Turns the belt pulley in the drive box of a linear axis. A reducer drives it from either side. Positions are from the pulley's middle; plus is the coupling side.
- Pulley: 20 H7 bore, 28 mm long, 6 x 6 x 20 key.
- Bearings: 30 x 47 x 9 from +15 to +24, and 20 x 47 x 14 from −15 to −29. A loose 1 mm ring fills the gap beside the pulley on the minus side only.
- Coupling hub on the end face at +24: pilot 12.98 mm in diameter and 3 mm long, three M4 screws reaching 4.7 mm in on a 20 mm circle, and on the same circle a 3 mm dowel, 6 mm in.
- On the minus side, a 14 h7 end from the box face at −40 to −75, with a 5 x 5 x 25 key.
- The box's bore is 47 mm; the finished set goes in from the minus side.
- 12.7 N·m lasting, 20 N·m peak, up to 920 rpm.

The fit order shapes this shaft: pulley, ring and small bearing all come on from the minus end, so the diameters step down that way, from 20 to 19 to 14 mm. The large bearing and the hub come from the other end. A 34 mm collar, 1 mm thick, parts that bearing from the pulley, and it passes the 47 mm bore.

The pulley's seat is 20.03 mm for a press fit, with the key behind it. The bearing seat beyond is 20 mm. The end face has a 13 mm bore that centres the hub, three tapped holes and a reamed hole for the dowel.

The thin end is the weak place. With 3 mm of keyway, 11 mm is left, and 20 N·m gives about 16 × 20,000/(π × 11³) = 77 MPa. C45 carries that without hardening.

It is turned from bar, then the keyways and holes are milled. Journal and seats are ground in one holding, so they run true to each other. Nickel plating protects the bare end.

The part in build123d (millimetres):

```python
"""Pulley shaft. Journal for the coupling on +z, seats for pulley and far bearing, and the output stub."""

import math
from build123d import *

FROM_TOP = (Align.CENTER, Align.CENTER, Align.MAX)
LEAD = 0.5  # lead-in chamfer of bores and shaft ends
REAM = 0.15  # left by the drill for the reamer
PITCH = {4: 0.7, 5: 0.8, 6: 1, 8: 1.25}  # ISO 261 coarse threads
PLAY = 0.2  # of pieces that lie in a pocket
BOX_W = 80
DRIVE_BORE = 47
PULLEY_W = 26
FLANGE_T = 1
PULLEY_END = PULLEY_W / 2 + FLANGE_T
SEAT_D, PULLEY_GRIP = 20, 0.03  # H7 on p6
NEAR_BEARING, FAR_BEARING = (30, DRIVE_BORE, 9), (SEAT_D, DRIVE_BORE, 14)  # 6906 and 6204
JOURNAL_D, COLLAR_D = NEAR_BEARING[0], 34
SHIM_T = 1
BEARING_Y = PULLEY_END + SHIM_T
JOURNAL_END, SEAT_END = BEARING_Y + NEAR_BEARING[2], BEARING_Y + FAR_BEARING[2]
NECK_D, NECK_END = 19, 39
STUB_D, STUB_END = 14, BOX_W / 2 + 35  # 14 h7
STUB_KEY, PULLEY_KEY = (5, 25, 3, -59), (6, 20, 3.5, 0)  # DIN 6885 A: width, length, depth in the shaft, place along it
KEY_ANGLE = -90
KEY_GRIP = 0.03
HUB_PILOT = 13
HUB_PILOT_L = 3
JAWS = 3
JAW_ANGLE = -54
HUB_CIRCLE = 20
HUB_THREAD = 6
HUB_PIN_D, HUB_PIN_L, HUB_PIN_IN_HUB = 3, 10, 4


def polar(r, degrees):
    return r * math.cos(math.radians(degrees)), r * math.sin(math.radians(degrees))


def outline(points, radius=0):
    with BuildSketch(mode=Mode.PRIVATE) as shape:
        with BuildLine():
            Polyline(points, close=True)
        make_face()
        if radius:
            fillet(shape.vertices(), radius)
    face = shape.sketch_local.face()
    return Sketch([face if face.normal_at().Z > 0 else -face])


def half_section(points):
    """The half section (r, z) of a round piece."""
    return Plane.XZ * outline(points)


def blind_hole(d, depth, drill=None, drilled=None, point=140):
    """The room of a tapped or reamed hole that goes down from z = 0, over its drilled hole."""
    drill = drill or d - PITCH[d]
    drilled = drilled or depth + 2 * PITCH[d]
    with BuildPart(mode=Mode.PRIVATE) as room:
        revolve(half_section([(0, 0), (d / 2, 0), (d / 2, -depth), (drill / 2, -depth), (drill / 2, -drilled), (0, -drilled - drill / 2 / math.tan(math.radians(point / 2)))]), Axis.Z)
    return room.part


def pin_hole(d, depth, point=140, spare=1):
    """The room of a reamed dowel hole with its lead-in."""
    with BuildPart(mode=Mode.PRIVATE) as room:
        add(blind_hole(d, depth, d - REAM, depth + spare, point))
        Cone(d / 2, d / 2 + 0.3, 0.3, align=FROM_TOP)
    return room.part


def hub_screws(turn=0):
    return [polar(HUB_CIRCLE / 2, turn + 360 / JAWS * (k + 0.5)) for k in range(JAWS)]


def keyway_floor(shaft, key):
    """The plane on which a key lies in the pulley shaft, with x along the shaft."""
    _, _, depth, along = key
    return Plane((*polar(shaft / 2 - depth, KEY_ANGLE), along), (0, 0, 1), (*polar(1, KEY_ANGLE), 0))


journal, collar, tight, seat, neck, stub = (d / 2 for d in (JOURNAL_D, COLLAR_D, SEAT_D + PULLEY_GRIP, SEAT_D, NECK_D, STUB_D))
with BuildPart() as shaft:
    revolve(half_section([
        (0, JOURNAL_END - HUB_PILOT_L - 1), (HUB_PILOT / 2, JOURNAL_END - HUB_PILOT_L - 1), (HUB_PILOT / 2, JOURNAL_END - 0.3), (HUB_PILOT / 2 + 0.3, JOURNAL_END),
        (journal - LEAD, JOURNAL_END), (journal, JOURNAL_END - LEAD), (journal, BEARING_Y), (collar, BEARING_Y), (collar, PULLEY_END), (tight, PULLEY_END),
        (tight, -PULLEY_END), (seat, -PULLEY_END), (seat, -SEAT_END), (neck, -SEAT_END - 2), (neck, LEAD - NECK_END), (neck - LEAD, -NECK_END),
        (stub + 1, -NECK_END), (stub, -NECK_END - 1), (stub, LEAD - STUB_END), (stub - LEAD, -STUB_END), (0, -STUB_END)]), Axis.Z)
    for d, key in ((STUB_D, STUB_KEY), (SEAT_D, PULLEY_KEY)):
        with BuildSketch(keyway_floor(d, key)):
            SlotOverall(key[1] + PLAY, key[0] - KEY_GRIP)
        extrude(amount=key[0], mode=Mode.SUBTRACT)
    with Locations([(x, y, JOURNAL_END) for x, y in hub_screws(JAW_ANGLE)]):
        add(blind_hole(4, HUB_THREAD), mode=Mode.SUBTRACT)
    with Locations((*polar(HUB_CIRCLE / 2, JAW_ANGLE), JOURNAL_END)):
        add(pin_hole(HUB_PIN_D, HUB_PIN_L - HUB_PIN_IN_HUB + 0.5), mode=Mode.SUBTRACT)

result = shaft.part
```
